In a robot's neck and shoulders, a servo drives the joint through this pinion. z runs out from the face of the servo's case.

- Servo output: 25-tooth spline, 5.9 over the tips and 5.4 over the roots, from z = 0.5 to 4, on a shoulder at 0.5; M3 thread in its middle. The screw has a flanged head of 6.9.
- Partner: brass wheel, 32 teeth, module 1.25, 20°, face from z = 8.5 to 16, centres 35 apart. The joint must turn at 24/32 of the servo's speed.
- Two bearings take the side load: bore 20 from z = 0.3 to 4.3, bore 10 from 16.7 to 20.7. The first is free to creep outward and must be kept from it.
- Torque: up to 3.7 N m, both ways, in grease.
- The screw must go in after the pinion, from the outer end.
- 120 a year.

The ratio and the 32-tooth partner call for 24 teeth, which gives the 35 mm centres. At a pitch radius of 15 mm, 3.7 N m is 247 N on the teeth. Over 7.5 mm of face that is 247 / (7.5 × 1.25 × 0.34) = 77 MPa, easy for C45, and steel runs well on brass.

Teeth, hub and stub are one piece, turned in line so that both bearings sit true to the teeth. The hub is 19.99 and the stub 9.99, to slide in by hand. Between hub and teeth a 22 mm collar starts at z = 4.6, just 0.3 off the first bearing, and keeps it from walking out. It is smaller than the teeth's root circle of 26.9, so the hob runs out freely.

The spline is broached with 0.04 of play up to z = 4.2. From there a 7.5 bore runs out through the stub. The screw's head passes it and bears on the ledge, 0.2 beyond the spline's end, so it clamps the pinion and not the shaft.

The part in CadQuery (millimetres):

```python
"""Servo gear. One piece with its splined hub and its stub, through which the central screw goes in. It runs in grease on the brass wheel."""

import math
import cadquery as cq


def sin(a):
    return math.sin(math.radians(a))


def cos(a):
    return math.cos(math.radians(a))


def tan(a):
    return math.tan(math.radians(a))


LEAD_IN = 0.4
MODULE = 1.25
PINION_TEETH = 24
GEAR_W = 7.5
GEAR_Z = -8.5
BACKLASH = 0.1
STUB_BEARING = (10, 15, 4)
STUB_LENGTH = 5.5
SPLINE, SPLINE_TEETH, SPLINE_PLAY, SPLINE_Z = (5.9, 5.4), 25, 0.04, (0.5, 4)  # the servo's 25T output: over tips and roots; from its shoulder to its end
HORN_D = 20
HORN_WAY = 7.5
HORN_FIT, HORN_FLOOR = HORN_D - 0.01, SPLINE_Z[1] + 0.2  # g6, to slide in its bearing; the central screw bears on this floor, clear of the spline's end
PINION_SHOULDER = (22, 4.6)  # diameter and height: it stands just clear of the first bearing's inner ring, and keeps the bearing from walking out


def turned(*points):
    """A solid of revolution about z from its half section, in (diameter, z)."""
    return (
        cq.Workplane("XZ")
        .polyline([(d / 2, z) for d, z in points])
        .close()
        .revolve(360, (0, 0, 0), (0, 1, 0))
    )


def gear_teeth(teeth, z, width):
    """Involute teeth of 20 degrees, one of them centred on x."""
    pitch = MODULE * teeth / 2
    base, tip, root = pitch * cos(20), pitch + MODULE, pitch - 1.25 * MODULE

    def half_angle(r):
        a = math.acos(base / max(r, base))
        return math.degrees((math.pi * MODULE / 2 - BACKLASH) / 2 / pitch + tan(20) - math.radians(20) - math.tan(a) + a)

    def point(r, a):
        return r * cos(a), r * sin(a)

    step = 360 / teeth
    outline = cq.Workplane("XY", origin=(0, 0, z)).moveTo(*point(base, -half_angle(base)))
    for a in (step * k for k in range(teeth)):
        outline = (
            outline
            .threePointArc(point(pitch, a - half_angle(pitch)), point(tip, a - half_angle(tip)))
            .lineTo(*point(tip, a + half_angle(tip)))
            .threePointArc(point(pitch, a + half_angle(pitch)), point(base, a + half_angle(base)))
            .lineTo(*point(root, a + half_angle(base) + 0.6))
            .lineTo(*point(root, a + step - half_angle(base) - 0.6))
            .lineTo(*point(base, a + step - half_angle(base)))
        )
    return outline.close().extrude(width)


def spline_corners(grown=SPLINE_PLAY):
    count = 2 * SPLINE_TEETH
    return [((SPLINE[k % 2] + grown) / 2 * cos(360 * k / count), (SPLINE[k % 2] + grown) / 2 * sin(360 * k / count)) for k in range(count)]


def spline(z0, z1, grown=SPLINE_PLAY):
    """The servo's teeth; with their play, the broached hole that fits them."""
    return cq.Workplane("XY", origin=(0, 0, z0)).polyline(spline_corners(grown)).close().extrude(z1 - z0)


PINION_Z = (-GEAR_Z, GEAR_W - GEAR_Z)  # its teeth, on the servo's z


def horn_foot():
    """(diameter, z) of the end that goes into the first bearing, of bore 20."""
    return [(HORN_FIT - 2 * LEAD_IN, SPLINE_Z[0]), (HORN_FIT, SPLINE_Z[0] + LEAD_IN)]


def pinion_hub():
    d, z = PINION_SHOULDER
    return [*horn_foot(), (HORN_FIT, z), (d, z), (d, PINION_Z[0])]


def pinion_stub():
    d, end = STUB_BEARING[0] - 0.01, PINION_Z[1] + STUB_LENGTH  # g6
    return [(d, PINION_Z[1]), (d, end - LEAD_IN), (d - 2 * LEAD_IN, end)]


screw_way = cq.Workplane("XY", origin=(0, 0, HORN_FLOOR)).circle(HORN_WAY / 2).extrude(30)

result = (
    gear_teeth(PINION_TEETH, PINION_Z[0], GEAR_W)
    .union(turned((0, SPLINE_Z[0]), *pinion_hub(), *pinion_stub(), (0, PINION_Z[1] + STUB_LENGTH)))
    .cut(spline(0, HORN_FLOOR))
    .cut(screw_way)
)
```
